- The moving plate of a spring-applied brake. Springs press it on a lined disc; a ring magnet pulls it back 0.2 mm.
- Angles and diameters are about the shaft's axis.
- Magnet: poles from 42 to 56 mm and from 78 to 100 mm.
- Springs: four, 8 mm across, 87 N each, on an 89 mm circle at 45°, 135°, 225° and 315°.
- Lining: 56 to 78 mm. Friction puts 4.1 N m on the plate.
- Guides: three 8 mm posts on the 89 mm circle at 0°, 120° and 240°; they take the torque.
- To be cleared: 8.5 mm screw heads on the same circle at 60°, 170° and 300°; two thin leads at 270°, 49.3 mm out; a 37.5 mm shaft; a surrounding wall of 107 mm.
- The plate's thickness enters the air gap, so it must repeat within 0.01 mm.
- Dry; 3,000 a year.

The plate closes the magnet's circuit and is also a friction face, so it has to be soft iron-like steel and flat. S235 is laser-cut, ground on both faces and phosphated.

- It is 100 mm across with a 42 mm bore, as wide as both poles; only the notches in its rim uncover some of the outer one.
- Thickness is 4.8 mm. At the coil's inner edge the flux passes through pi x 56 x 4.8 = 844 mm2, against 1,078 mm2 of inner pole, so the plate does not choke it much.
- Three slots of 8.5 mm, open at the rim, slide on the posts with 0.5 mm of play. They carry 4.1 / 0.0445 = 92 N in all.
- Three notches of 10.5 mm clear the screw heads by 1 mm. They stop outside the lining, and 2.4 mm of metal remains beside the nearest springs.
- A 6 mm notch at 270° passes the leads.

The model, in CadQuery:

```python
"""Brake armature."""

from math import cos, radians, sin
import cadquery as cq

CONDUIT_R = 49.3
BRAKE_D = 100
BRAKE_BORE = 42
BRAKE_PCD = 89
BRAKE_SLOT = 6
BRAKE_LEAD_ANGLE = 270
ARMATURE_T = 4.8
SCALLOP = 10.5
SPACER_D = 8
SPACER_PLAY = 0.5


def polar(radius, angle):
    return radius * cos(radians(angle)), radius * sin(radians(angle))


BRAKE_ANGLES = (60, 170, 300)
GUIDE_ANGLES = (0, 120, 240)


def lobe(inner, outer, width, angle):
    """A round-ended lobe between two radii."""
    return (
        cq.Workplane("XY")
        .pushPoints([polar((inner + outer) / 2, angle)])
        .slot2D(outer - inner + width, width, angle)
        .extrude(ARMATURE_T)
    )


def notched(bore, notches):
    """A brake plate with round-ended notches (width, angle) in its rim, and one for the leads."""
    plate = cq.Workplane("XY").circle(BRAKE_D / 2).circle(bore / 2).extrude(ARMATURE_T)
    for width, angle in notches:
        plate = plate.cut(lobe(BRAKE_PCD / 2, BRAKE_D, width, angle))
    return plate.cut(lobe(CONDUIT_R, BRAKE_D, BRAKE_SLOT, BRAKE_LEAD_ANGLE))


result = notched(
    BRAKE_BORE,
    [(SCALLOP, a) for a in BRAKE_ANGLES] + [(SPACER_D + SPACER_PLAY, a) for a in GUIDE_ANGLES],
)
```
